Children aim the pen of a drawing machine by swinging its holder round on a plywood arm. This is the holder's lower piece. Datum: the swivel bolt's axis, at the arm's top face.

- One M2 bolt with a lock nut clamps it to the arm. It turns by hand and then stays put.
- The arm is 12 mm wide and ends 18 mm beyond the bolt, with its corners rounded to 2 mm.
- The pen is 8 mm thick and upright, its axis 27.5 mm from the bolt. When it draws, its barrel ends 2 mm below the arm's top and a 6 mm neck follows. It should be supported below the arm's top as well as above.
- A steel angle, 10 mm wide, lies on top and backs the pen higher up, its upright face 23.5 mm from the bolt. Two 2 x 5 mm tapping screws hold it, 12.5 mm from the bolt and 2.6 mm each side of the centre line. 0.8 mm of their length is in the steel.
- Keep within 12 mm below the arm's top; a wheel turns there.
- Yearly need: 20,000.

The screws need 4.2 mm of depth, but a strip that thick would be heavy and would sink in moulding. I keep the plate at 2.2 mm and add two 2.2 mm bosses under the screws.

Those bosses sweep over the arm as the holder swings. A round pad under the bolt, 5.4 mm across and 2.6 mm high, lifts the plate so that they clear the wood by 0.4 mm. The pad is also the friction face that the bolt squeezes.

At the pen's end a leg turns down to 7.7 mm below the arm's top. Its outer face, 23.5 mm from the bolt, lies in line with the angle's, so the pen leans on one long line. When it draws, that line ends with the barrel, 2 mm below the arm's top; the rest of the leg stands 1 mm off the neck. The leg's inner face is 21.3 mm out and passes the arm's corners with nearly 3 mm to spare.

It is moulded in ABS, with a slide for the pen's face. The leg's inner face has 2 degrees of draft. The spare holes take nothing here.

The part in OpenSCAD (millimetres):

```openscad
// Pen strip.

$fn = 96;
eps = 0.01;

PILOT = 1.6;
CLEAR = 2.2;
DRAFT = 1;
PITCH = 5;  // hole spacing along the strip and up its leg
STRIP_W = 10;
STRIP_T = 2.2;
STRIP_NOSE = 23.5;
STRIP_BACK = 8;
STRIP_ROW = 2.6;
STRIP_PAD_D = 5.4;  // friction face on the arm
STRIP_PAD_H = 2.6;
STRIP_BOSS_D = 4;  // under the angle's screws, which pass over the arm
STRIP_BOSS_H = 2.2;
STRIP_TOP = STRIP_PAD_H + STRIP_T;
STRIP_LEG_H = 12.5;
STRIP_LEG_W = 12.5;
STRIP_LEG_DRAFT = 2;
STRIP_LEG_R = 0.5;
STRIP_LEG_HOLE = 3;
ANGLE_PAIR = 11;
ANGLE_SCREWS = [for (side = [-1, 1]) [ANGLE_PAIR - STRIP_NOSE, side * STRIP_ROW]];

// X of the drafted inner face of the pen strip's leg at that height.
function strip_leg_inside(z) =
    STRIP_T - STRIP_NOSE - (STRIP_PAD_H - z) * tan(STRIP_LEG_DRAFT);

foot = STRIP_TOP - STRIP_LEG_H;

module leg_profile() {
    lowest = foot + STRIP_LEG_HOLE;
    corner = atan2(STRIP_PAD_H - foot, (STRIP_LEG_W - STRIP_W) / 2);
    difference() {
        union() {
            hull() {
                for (side = [-1, 1])
                    translate([side * (STRIP_LEG_W / 2 - STRIP_LEG_R / tan(corner / 2)), foot + STRIP_LEG_R])
                        circle(r = STRIP_LEG_R);
                translate([-STRIP_W / 2, STRIP_PAD_H - eps])
                    square([STRIP_W, eps]);
            }
            // root inside the strip
            translate([-STRIP_W / 2, STRIP_PAD_H - eps])
                square([STRIP_W, STRIP_T / 2]);
        }
        for (side = [-1, 1], k = [0, 1])
            translate([side * STRIP_ROW, lowest + k * PITCH])
                circle(d = PILOT);
        translate([0, lowest + PITCH / 2])
            circle(d = PILOT);
    }
}

module leg() {
    difference() {
        translate([-STRIP_NOSE, 0, 0])
            rotate([90, 0, 90])
                linear_extrude(height = STRIP_T)
                    leg_profile();
        // drafted inner face
        rotate([90, 0, 0])
            linear_extrude(height = 2 * STRIP_LEG_W, center = true)
                polygon([
                    [strip_leg_inside(foot - 1), foot - 1],
                    [STRIP_T - STRIP_NOSE + 1, foot - 1],
                    [STRIP_T - STRIP_NOSE + 1, STRIP_TOP],
                    [strip_leg_inside(STRIP_TOP), STRIP_TOP]
                ]);
    }
}

module plate() {
    round_end = STRIP_BACK - STRIP_W / 2;
    translate([0, 0, STRIP_PAD_H])
        linear_extrude(height = STRIP_T) {
            translate([round_end, 0])
                circle(d = STRIP_W);
            translate([-STRIP_NOSE, -STRIP_W / 2])
                square([round_end + STRIP_NOSE, STRIP_W]);
        }
}

// Boss hanging from the strip's underside, narrowing downwards.
module boss(d, h) {
    translate([0, 0, STRIP_PAD_H - h])
        cylinder(h = h + eps, r1 = d / 2 - h * tan(DRAFT), r2 = d / 2 + eps * tan(DRAFT));
}

module hole(d) {
    translate([0, 0, -1])
        cylinder(h = STRIP_TOP + 2, d = d);
}

difference() {
    union() {
        leg();
        plate();
        boss(STRIP_PAD_D, STRIP_PAD_H);
        for (p = ANGLE_SCREWS)
            translate(p)
                boss(STRIP_BOSS_D, STRIP_BOSS_H);
    }
    for (k = [-3:1])
        translate([k * PITCH, 0, 0])
            hole(CLEAR);
    for (k = [-4:0], side = [-1, 1])
        translate([(k + 0.5) * PITCH, side * STRIP_ROW, 0])
            hole(PILOT);
}
```
